At the top of the camera boom everything meets on one piece, and that's yours. It sits between the boom's two side walls, which are 3 mm aluminium, and never has to come out.

The datum is the boom's centre line at the top of its sloping front wall, with x to the robot's left and z up. The walls' inner faces are 97 mm from the centre at z = 0 and 81 at z = 194, where they end.

What arrives from the front: the optics' mounting plate, with M8 threads at x = 47.5, z = 50, 84 and 118, and the head's shell, with M5 threads at (±22, 170) and (±78, 46). From behind come two struts with M8 threads at (±63, 157). A 20 mm cable bush sits at (-62, 25).

The 10 kg head at 3 g brings 56 N m of nodding, and each strut pulls 1.1 kN. The camera's aim depends on this piece. 30 a year.

The nodding has to pass from the optics to the walls without the plate flexing, so it is one solid 12 mm plate. If a section 170 mm wide took all 56 N m, it would see about 14 MPa. The thickness is there for the camera's aim more than for strength. It is 6061, which welds to the aluminium walls.

The outline tapers with the walls and leaves 0.1 mm a side, so the plate drops in and sets their spacing for welding. It starts 3 mm above the front wall's end.

All the threads are in the neighbours, so the plate has only clearance holes: 9 mm for M8, 5.5 for M5, and 20 for the cable bush. Nothing in it can strip, and the holes' play takes up small weld errors. It is laser-cut, with the screw holes drilled, and is coated with the boom.

The model, in FreeCAD:

```python
"""Head plate, drawn where it stands on the robot: x to the left, y to the rear, z up from the road.
The brief's datum, at the top of the boom's front wall, is (0, -1310, 1370) here."""

import FreeCAD as App
import Part
from FreeCAD import Vector

DECK_Z = 858
BOOM_PAD_T = 12
BOOM_T = 3
BOOM_FOOT_X = 140
BOOM_NECK_X = 100
BOOM_NECK_Z = 1370
BOOM_FOOT_T = HEAD_PLATE_T = 12
BOOM_Z = DECK_Z + BOOM_PAD_T + BOOM_FOOT_T
HEAD_Y = -1310
HEAD_TOP = 1558
MAST_TOP = 1564
STRUT_HEAD = (62, HEAD_Y + HEAD_PLATE_T, 1535)
WEB_X = 35
WEB_T = 25
CLEAR = {3: 3.4, 3.5: 4, 4: 4.5, 5: 5.5, 6: 6.6, 8: 9, 10: 11, 12: 13.5}
SIDES = (1, -1)
Y = Vector(0, 1, 0)


def holes(seats, d, depth):
    return [Part.makeCylinder(d / 2, depth + 1, p - Y * 0.5, Y) for p in seats]


def mirrored(half):
    """The corners of an outline that is symmetric about x = 0."""
    return [*half, *[Vector(-p.x, p.y, p.z) for p in reversed(half)]]


def boom_x(z):
    return BOOM_FOOT_X - (BOOM_FOOT_X - BOOM_NECK_X) * (z - BOOM_Z) / (BOOM_NECK_Z - BOOM_Z)


STRUT_HEAD_SCREWS = [Vector(s * (STRUT_HEAD[0] + 1), HEAD_Y, STRUT_HEAD[2] - 8) for s in SIDES]
HEAD_CABLE = Vector(-62, HEAD_Y, 1395)
CABLE_HOLE = 20
SHELL_SCREWS = [Vector(s * x, HEAD_Y, z) for s in SIDES for x, z in ((22, HEAD_TOP - 18), (78, 1416))]
OPTICS_SCREWS = [Vector(WEB_X + WEB_T / 2, HEAD_Y, 1420 + 34 * k) for k in range(3)]

corners = mirrored([Vector(boom_x(z) - BOOM_T - 0.1, HEAD_Y, z) for z in (BOOM_NECK_Z + 3, MAST_TOP)])
plate = Part.Face(Part.makePolygon(corners + corners[:1])).extrude(Y * HEAD_PLATE_T)
plate = plate.makeFillet(2, [e for e in plate.Edges if abs(e.BoundBox.YLength - HEAD_PLATE_T) < 0.01])
plate = plate.cut(Part.makeCompound(
    holes(STRUT_HEAD_SCREWS, CLEAR[8], HEAD_PLATE_T)
    + holes(SHELL_SCREWS, CLEAR[5], HEAD_PLATE_T)
    + holes(OPTICS_SCREWS, CLEAR[8], HEAD_PLATE_T)
    + holes([HEAD_CABLE], CABLE_HOLE, HEAD_PLATE_T)
))

result = plate
Part.show(result)
```
